- Seals the filler cap of a spray tank against splashing liquid; the cap is opened by hand at every refill.
- Datum: the cap's centre.
- Cap rim above: a rounded rectangle 160 × 190 mm outside, corner radius 38 mm, with an edge 3 mm wide.
- Collar below: flat, same outline, open in the middle over 120 × 150 mm.
- Shut, stops on the cap hold the two faces 2.5 mm apart.
- It must stay on the cap when that is lifted off, and a quarter-turn knob must close it without effort.
- Pesticides, sun, 0 to 40 °C.
- 400 a year.

Hand closing rules out a solid rubber ring: round a seal path of over 600 mm it would need far too much force. Closed-cell EPDM foam seals splashes gently and takes up some warp in the moulded faces.

The shut gap is 2.5 mm, so 4 mm sheet is squeezed by 37.5%. I estimate about 40 N for the whole ring, to be confirmed on the first caps. The band is 6 mm wide, twice the rim's edge, but the spare width all lies inside the rim. Centred, the ring covers 2.5 mm of the 3 mm edge; glued 1 mm off centre, it covers only 1.5 mm on the worse side and stands 0.5 mm out past the rim on the other, where it can catch. So it must be glued with no foam showing past the rim: it is then at most 0.5 mm off, and covers at least 2 mm along the straight sides. Its outline is 159 × 189 mm, half a millimetre inside the rim, which keeps the foam from catching.

It is laser-cut in one piece, without corner joints to leak. A few hundred a year don't need a cutting die.

CAD program (CadQuery, mm):

```python
"""Cap gasket. Closed-cell EPDM foam, squeezed from 4 to 2.5 mm with about 40 N."""

import cadquery as cq

CAP_SIZE = (160, 190, 38)
GASKET_T = 4
GASKET_W = 6

outer = (
    cq.Workplane("XY")
    .box(CAP_SIZE[0] - 1, CAP_SIZE[1] - 1, GASKET_T, centered=(True, True, False))
    .edges("|Z")
    .fillet(CAP_SIZE[2])
)
opening = (
    cq.Workplane("XY")
    .box(
        CAP_SIZE[0] - 1 - 2 * GASKET_W,
        CAP_SIZE[1] - 1 - 2 * GASKET_W,
        GASKET_T,
        centered=(True, True, False),
    )
    .edges("|Z")
    .fillet(CAP_SIZE[2] - GASKET_W)
)
gasket = outer.cut(opening)

result = gasket
```
